Two of these form most of a glider's pressure hull, one ahead of the payload bay and one behind it.

Interfaces, the same at both ends:
- The neighbour's shoulder is 213 mm across, and the skin must run on flush. The shoulders stand 475 mm apart.
- A spigot 205.8 mm across enters 18 mm. It carries two O-rings of 3.53 mm cord in grooves 200.4 mm at the root, centred 6.3 and 12.9 mm from the shoulder.
- At the keel a 3 mm pin, lying radially, stands 1.2 mm out of the shoulder and sets the angle.

Other needs:
- A battery frame 198 mm across slides inside.
- Seawater at 2.0 MPa outside, dry air inside.
- O-rings must survive repeated assembly.
- Quantity: 100 a year.

Buckling decides the wall. For a 475 mm aluminium tube of this diameter, 5 mm gives way near 7.3 MPa, while 3 mm would fail near 2.0, the working pressure. So I use 6061-T6 seamless tube, 213 mm outside with a 5 mm wall. Its 203 mm bore clears the battery frame by 2.5 mm all round.

Only the ends need machining, which suits a tube too long for a small lathe. They are faced on the mill, and a land of 206 mm is ground 19 mm deep. It leaves 2.8 mm for the 3.53 mm cord, a squeeze of 21%. The first 3.5 mm open at 20°, so the O-rings are pressed in gradually, and a 30° ramp leads from land to bore.

The land's wall is 3.5 mm, where hoop stress is 2.0 × 106.5 ÷ 3.5 = 61 MPa. A notch 3.1 mm wide and 1.4 mm deep takes each pin. The tube is anodised and painted.

CAD program (CadQuery, mm):

```python
"""Long hull tube."""

import math
import cadquery as cq

UP = 1
DOWN = -1
EDGE_BREAK = 0.4  # on cut edges that a hand meets
HULL_R = 106.5
LONG_TUBE_L = 475
TUBE_WALL, LAND_R, LAND_L = 5, 103, 19  # the ground seal lands clean up in a tube that is 1 out of round
MOUTH_L, MOUTH_ANGLE, RAMP_ANGLE = 3.5, 20, 30  # ISO 3601-2 lead-in for the O-rings, and the ramp from land to bore
KEY_NOTCH = (3.1, 1.4)


def tube_end(length=0, way=UP):
    """From the mouth over the seal land to the bore."""
    mouth, ramp = MOUTH_L * math.tan(math.radians(MOUTH_ANGLE)), (LAND_R - HULL_R + TUBE_WALL) / math.tan(math.radians(RAMP_ANGLE))
    return [(r, length + way * z) for r, z in ((LAND_R + mouth, 0), (LAND_R, MOUTH_L), (LAND_R, LAND_L), (HULL_R - TUBE_WALL, LAND_L + ramp))]


def tube_profile(length):
    return [
        (HULL_R - EDGE_BREAK, 0),
        (HULL_R, EDGE_BREAK),
        (HULL_R, length - EDGE_BREAK),
        (HULL_R - EDGE_BREAK, length),
        *tube_end(length, DOWN),
        *tube_end()[::-1],
    ]


key_notches = (
    cq.Workplane("XY")
    .pushPoints([(0, -HULL_R, 0), (0, -HULL_R, LONG_TUBE_L)])
    .box(KEY_NOTCH[0], 2 * TUBE_WALL, 2 * KEY_NOTCH[1])
)

hull_tube = (
    cq.Workplane("XZ")
    .polyline(tube_profile(LONG_TUBE_L))
    .close()
    .revolve(360, (0, 0), (0, 1))
    .cut(key_notches)
)

result = hull_tube
```
